- The job: a lift-off cover that keeps spray off the electronics on a drone's hub. Sun, dust and light rain; 60 a year.
- Datum: hub centre, z = 0 in the plane of the arms, nose toward −y.
- It stands on a gasket whose free top is at z = −27, along a polygon through (126, 303), (200, 260), (294, 70) and (324, 46), mirrored in both axes.
- Six arm covers pass out every 60 degrees. At radius 324 they are 73 wide and reach z = 27.3. They widen inward, to 74.3 at radius 319.
- Four brackets take M5 screws at x = ±65, on the nose and tail sides, 12 above the rim. Their faces lean inward 3 degrees.
- The contents reach z = 72.
- It carries three lamps on the nose and a stop switch with a 30 mm mushroom on the tail, all for 16 mm panel holes.
- It comes off straight upward.

Sixty covers a year, each about 650 by 610 mm, don't repay an injection mould. A 3 mm ASA sheet is formed into a hollow tool instead, and ASA stands sunlight. The wall comes out at 2.1 mm.

The sides lean 3 degrees, which frees the part from its tool and lies flat on the brackets. The rim sits at z = −27.5, so it squeezes the gasket by 0.5 mm.

Each arm gets a notch 75.5 mm wide that reaches z = 28. The inside of the leaning wall comes in to radius 319 there, which leaves 0.6 mm to spare at either side of the arm cover. The four screw slots are 6 mm wide and open at the rim, so the dome drops over screws that are only loosened.

The lamps sit in a triangle on the nose panel, the upper two 50 mm apart, in 16.2 mm holes. The stop switch is 52 mm up the tail panel. The roof rises to about z = 119, well over the contents.

CAD program (CadQuery, mm):

```python
"""Dome."""

import math
import cadquery as cq

ARM_COUNT = 6
DOME_PLAN = [(126, 303), (200, 260), (294, 70), (324, 46)]  # one quarter of the rim
DOME_RIM = -27.5
DOME_DRAFT = 3
DOME_WALL = 2.1
DOME_CORNER = 6
DOME_LIP = (1, 2.5, 20)  # the band round the rim: how far it stands out, its height, and the lean of the shoulder above it
ROOF_R, NOSE_TOP, BROW_RISE = 860, 99, 3.5  # nose and brow are spheres about one centre
BROW_LINE = ((-252, 42), (-160, 88))  # y, z on the slope from the brow down to the nose
CHIN_LINE = ((-300, 38), (-252, 63))  # the same on the facet over the lamp panel
CROWN_AXIS, CROWN_TOP, CROWN_R, CROWN_CENTRE, CROWN_BLEND = -600, 119, 454, -314, 120
CREASE = ((0, -104, 109), (220, -207, 49))  # the crown's front edge, at the middle and at its end
HUMP_Y, HUMP_TOP, HUMP_R, HUMP_FLANK = 60, 117, 617, 197  # the flanks lean 45 degrees
LAMP_AT = [(-25, 35), (25, 35), (0, 15)]  # on the panel, from the middle of its lower edge
LAMP_HOLE = 16.2
STOP_AT = (0, 52)  # on the tail panel
DOME_SCREW_X, DOME_SCREW_UP, DOME_SLOT = 65, 12, 6
NOTCH_AT, NOTCH_W, NOTCH_TOP = 324, 75.5, 28  # where an arm cover leaves the dome


def rim_sketch(inset, z, corner=DOME_CORNER):
    """The dome's plan, inset from its outside at the rim."""
    half = [(x, -y) for x, y in DOME_PLAN] + DOME_PLAN[::-1]
    points = half + [(-x, -y) for x, y in half]
    plan = cq.Wire.makePolygon([cq.Vector(x, y, z) for x, y in points], close=True)
    if inset:
        plan = plan.offset2D(-inset, "intersection")[0]
    if corner:
        plan = plan.fillet2D(corner, plan.Vertices())
    return cq.Workplane("XY").add(plan).toPending()


def above_slope(line, inset):
    """All that lies above a plane across the dome through two (y, z) points, sunk by inset."""
    (y0, z0), (y1, z1) = line
    plane = cq.Plane(origin=(0, y0, z0), xDir=(1, 0, 0), normal=(0, z0 - z1, y1 - y0))
    return cq.Workplane(plane).workplane(offset=-inset).rect(2000, 2000).extrude(1000)


def roof_sphere(rise):
    room = cq.Workplane("XY", origin=(0, 0, -80)).box(800, 800, 280, centered=(True, True, False))
    return cq.Workplane("XZ", origin=(0, 0, NOSE_TOP - ROOF_R)).sphere(ROOF_R + rise).intersect(room)


def crown_part(inset):
    """The crown: an arch with blended shoulders, swept round an axis across the dome."""
    radius, blend, top = CROWN_R - inset, CROWN_BLEND - inset, CROWN_TOP - inset
    foot_x = math.sqrt(radius**2 - CROWN_CENTRE**2)
    blend_up = top - blend - CROWN_CENTRE  # from the arch's centre to the blend's
    blend_x = math.sqrt((radius - blend) ** 2 - blend_up**2)
    scale = radius / (radius - blend)
    side_x, side_z = blend_x * scale, CROWN_CENTRE + blend_up * scale
    crown = (
        cq.Workplane("XZ")
        .moveTo(-foot_x, 0)
        .radiusArc((-side_x, side_z), radius)
        .radiusArc((-blend_x, top), blend)
        .lineTo(blend_x, top)
        .radiusArc((side_x, side_z), blend)
        .radiusArc((foot_x, 0), radius)
        .close()
        .revolve(60, (0, CROWN_AXIS), (1, CROWN_AXIS))
        .rotate((0, 0, CROWN_AXIS), (1, 0, CROWN_AXIS), -30)
    )
    middle, end = cq.Vector(*CREASE[0]), cq.Vector(*CREASE[1])
    back = inset / abs((end - middle).cross(cq.Vector(0, 1, 1)).normalized().y)
    tip = middle.y - middle.z + back
    sweep_back = (end.y - end.z - middle.y + middle.z) / end.x
    # the crown ends in a vee that leans back 45 degrees
    vee = [(0, tip), (-450, tip + 450 * sweep_back), (-450, -700), (450, -700), (450, tip + 450 * sweep_back)]
    wedge = (
        cq.Workplane(cq.Plane(origin=(0, 0, 0), xDir=(1, 0, 0), normal=(0, 1, 1)))
        .polyline([(x, y * math.sqrt(0.5)) for x, y in vee])
        .close()
        .extrude(500, both=True)
    )
    return crown.cut(wedge)


def hump_part(inset):
    flank = HUMP_FLANK - inset * math.sqrt(2)
    back = (
        cq.Workplane("YZ")
        .moveTo(HUMP_Y, HUMP_TOP - HUMP_R)
        .circle(HUMP_R - inset)
        .extrude(HUMP_FLANK, both=True)
    )
    return (
        cq.Workplane("XZ")
        .polyline([(20 - flank, 20), (flank - 20, 20), (flank - 160, 160), (160 - flank, 160)])
        .close()
        .extrude(-340)
        .intersect(back)
    )


def dome_body(inset=0, below=0):
    """The solid dome, inset from its outside and running on under its rim by below."""
    brow = roof_sphere(BROW_RISE - inset).cut(above_slope(BROW_LINE, inset))
    lean = math.tan(math.radians(DOME_DRAFT))
    skirt = (
        rim_sketch(inset - below * lean, DOME_RIM - below, 0)
        .extrude(170, taper=DOME_DRAFT)
        .edges()
        .filter(lambda e: e.BoundingBox().zlen > 100)
        .fillet(DOME_CORNER - inset)
    )
    out, high, shoulder = DOME_LIP
    lip = (
        rim_sketch(inset - out - below * lean, DOME_RIM - below, DOME_CORNER + out - inset)
        .extrude(below + high - inset * math.tan(math.radians(shoulder / 2)), taper=DOME_DRAFT)
        .faces(">Z")
        .wires()
        .toPending()
        .extrude(2 * high, taper=shoulder)
    )
    return (
        roof_sphere(-inset)
        .union(brow)
        .union(crown_part(inset))
        .union(hump_part(inset))
        .cut(above_slope(CHIN_LINE, inset))
        .intersect(skirt)
        .union(lip)
    )


def panel_holes(points, turn=0):
    """Drills for the lamp panel (turned 180: the tail panel), placed from the middle of its lower edge."""
    draft = math.radians(DOME_DRAFT)
    panel = cq.Plane(
        origin=(0, -DOME_PLAN[0][1], DOME_RIM),
        xDir=(1, 0, 0),
        normal=(0, -math.cos(draft), math.sin(draft)),
    )
    return (
        cq.Workplane(panel)
        .workplane(offset=0.5)
        .pushPoints(points)
        .circle(LAMP_HOLE / 2)
        .extrude(-(DOME_WALL + 2))
        .rotate((0, 0, 0), (0, 0, 1), turn)
    )


# a notch for each arm
notches = (
    cq.Workplane("XY", origin=(0, 0, DOME_RIM - 1))
    .polarArray(NOTCH_AT, 0, 360, ARM_COUNT)
    .rect(24, NOTCH_W)
    .extrude(NOTCH_TOP - DOME_RIM + 1)
)

# arches that drop over the four screws
arches = (
    cq.Workplane("XZ")
    .pushPoints([(-DOME_SCREW_X, DOME_RIM), (DOME_SCREW_X, DOME_RIM)])
    .slot2D(2 * DOME_SCREW_UP + DOME_SLOT, DOME_SLOT, 90)
    .extrude(DOME_PLAN[0][1] + DOME_LIP[0] + 1, both=True)
)

dome = (
    dome_body()
    .cut(dome_body(DOME_WALL, 5))
    .cut(notches)
    .cut(arches)
    .cut(panel_holes(LAMP_AT))
    .cut(panel_holes([STOP_AT], 180))
)

result = dome
```
